This is the gear through which a motor drives a small reversible oil pump, 30 bar at 1,350 rpm, taking 0.4 N m. It meshes with an idler of module 1, 17 teeth and 20 degrees, on a parallel axis 17 mm away.

Heights are from the floor of its pocket, which is 19.08 mm in bore and 6.3 mm deep. Below the floor, the aluminium body has a reamed 10 mm bearing hole 11.7 mm deep. Above the pocket, a cover has the same hole, 5.4 mm deep. The cover's hole has a 0.3 mm chamfer where it meets the pocket; the body's is sharp-edged there. The motor shaft comes from the cover's side with a 6 mm hexagon that reaches down to 3.3 mm; its shoulder is at 11.7 mm. The motor has bearings of its own and won't be perfectly in line. All of it runs in oil. Make 2,500 a year.

If the motor's shaft located this gear, any misalignment would press the teeth into the pocket. So the gear gets its own journals, and the motor only turns it: the broached hexagon is 6.2 mm, 0.2 mm over the shaft's, and runs right through.

Oil pressure pushes the gear sideways with about 3 x 19 x 6.27 = 357 N. Journals of 9.97 mm, 7 mm long below and 4.5 mm above, share it unequally. The upper one is nearer the middle of the teeth and takes about 197 N; less the chamfers it bears on 3.8 mm, so it sees 197 / (9.97 x 3.8) = 5.2 MPa. The lower one stays under 3 MPa. The wall over the hexagon's corners is 1.4 mm, or 1.2 mm at the grinding groove. The upper journal ends 0.9 mm short of the motor's shoulder.

The teeth are hobbed in 16MnCr5, 17 of module 1. Leakage depends on the gaps, so journals, sides and tips are ground in one set-up: 6.27 mm wide for 0.03 mm of side play, and 19 mm over the tips for 0.04 mm to the pocket wall.

No wheel can grind a sharp corner between the lower journal and the gear's side. A radius of 0.2 mm left there would ride on the sharp edge of the body's hole and hold the gear about 0.12 mm off the floor, against 0.03 mm of side play, so the cover would clamp it. So a groove is turned into that corner before grinding. It is 0.2 mm deep in both the journal and the side, because the wheel finishes both, and takes up 0.5 mm of the journal's length and 0.3 mm of the side. That leaves 2 mm of side between the groove and the tooth roots to hold back the oil. The upper corner can keep such a radius, which the cover's chamfer clears.

The model, in CadQuery:

```python
"""Drive gear."""

import math
import cadquery as cq


def polar(radius, angle):
    return radius * math.cos(math.radians(angle)), radius * math.sin(math.radians(angle))


GEAR_MODULE = 1
GEAR_TEETH = 17
GEAR_POCKET = 6.3
GEAR_BACKLASH = 0.06
DRIVE_HEX = 6
GEAR_D = GEAR_MODULE * (GEAR_TEETH + 2)
GEAR_W = GEAR_POCKET - 0.03
GEAR_BEARING, JOURNAL_IN, JOURNAL_OUT, HEX_PLAY = 10, 7, 4.5, 0.2  # the drive gear runs in body and cover; the motor's hexagon floats in it and only turns it
GEAR_JOURNAL = GEAR_BEARING - 0.03
GEAR_RELIEF_L, GEAR_RELIEF_W, GEAR_RELIEF_DEPTH = 0.5, 0.3, 0.2  # grinding groove in the lower corner: along the journal, across the gear's side, and into both
DRIVE_GEAR_OUTSIDE = [(GEAR_JOURNAL - 0.8, -JOURNAL_IN), (GEAR_JOURNAL, 0.4 - JOURNAL_IN), (GEAR_JOURNAL, -GEAR_RELIEF_L),
                      (GEAR_JOURNAL - 2 * GEAR_RELIEF_DEPTH, GEAR_RELIEF_DEPTH - GEAR_RELIEF_L), (GEAR_JOURNAL - 2 * GEAR_RELIEF_DEPTH, GEAR_RELIEF_DEPTH),
                      (GEAR_JOURNAL + 2 * (GEAR_RELIEF_W - GEAR_RELIEF_DEPTH), GEAR_RELIEF_DEPTH), (GEAR_JOURNAL + 2 * GEAR_RELIEF_W, 0),
                      (GEAR_D, 0), (GEAR_D, GEAR_W), (GEAR_JOURNAL, GEAR_W),
                      (GEAR_JOURNAL, GEAR_W + JOURNAL_OUT - 0.4), (GEAR_JOURNAL - 0.8, GEAR_W + JOURNAL_OUT)]


def turned(profile):
    """Revolves a profile of diameters and heights about z, down to the axis."""
    points = [(0, profile[0][1]), *[(d / 2, z) for d, z in profile], (0, profile[-1][1])]
    return cq.Workplane("XZ").polyline(points).close().revolve(360, (0, 0), (0, 1))


def gear_outline(workplane, module, teeth, backlash):
    """Involute teeth of 20 degrees, the first on the plane's x."""
    pitch_r, angle = module * teeth / 2, math.radians(20)
    base_r, tip_r, root_r = pitch_r * math.cos(angle), pitch_r + module, pitch_r - 1.25 * module
    involute = lambda a: math.degrees(math.tan(a) - a)
    half = math.degrees((math.pi * module / 2 - backlash) / (2 * pitch_r)) + involute(angle)
    flank = [(r, half - involute(math.acos(base_r / r))) for r in (base_r + (tip_r - base_r) * (k / 5)**1.5 for k in range(6))]
    step = 360 / teeth
    hollow = [(root_r, half + step / 8), (root_r + 0.14 * module, half + step / 20), (root_r + 0.5 * module, half)]
    wire = workplane.moveTo(*polar(root_r, -hollow[0][1]))
    for mid in (k * step for k in range(teeth)):
        rising = [polar(r, mid - a) for r, a in [*hollow, *flank]]
        falling = [polar(r, mid + a) for r, a in [*hollow, *flank]][::-1]
        wire = (
            wire.threePointArc(rising[1], rising[2])
            .spline(rising[3:], includeCurrent=True)
            .threePointArc(polar(tip_r, mid), falling[0])
            .spline(falling[1:-2], includeCurrent=True)
            .threePointArc(falling[-2], falling[-1])
            .threePointArc(polar(root_r, mid + step / 2), polar(root_r, mid + step - hollow[0][1]))
        )
    return wire.close()


def tooth_gaps(module, teeth, backlash, z0, z1):
    blank = cq.Workplane("XY", origin=(0, 0, z0)).circle(module * (teeth + 4) / 2)
    return gear_outline(blank, module, teeth, backlash).extrude(z1 - z0)


hexagon = (
    cq.Workplane("XY", origin=(0, 0, -JOURNAL_IN))
    .polygon(6, 2 * (DRIVE_HEX + HEX_PLAY) / math.sqrt(3))
    .extrude(JOURNAL_IN + GEAR_W + JOURNAL_OUT)
)

result = (
    turned(DRIVE_GEAR_OUTSIDE)
    .cut(tooth_gaps(GEAR_MODULE, GEAR_TEETH, GEAR_BACKLASH, 0, GEAR_W))
    .cut(hexagon)
)
```
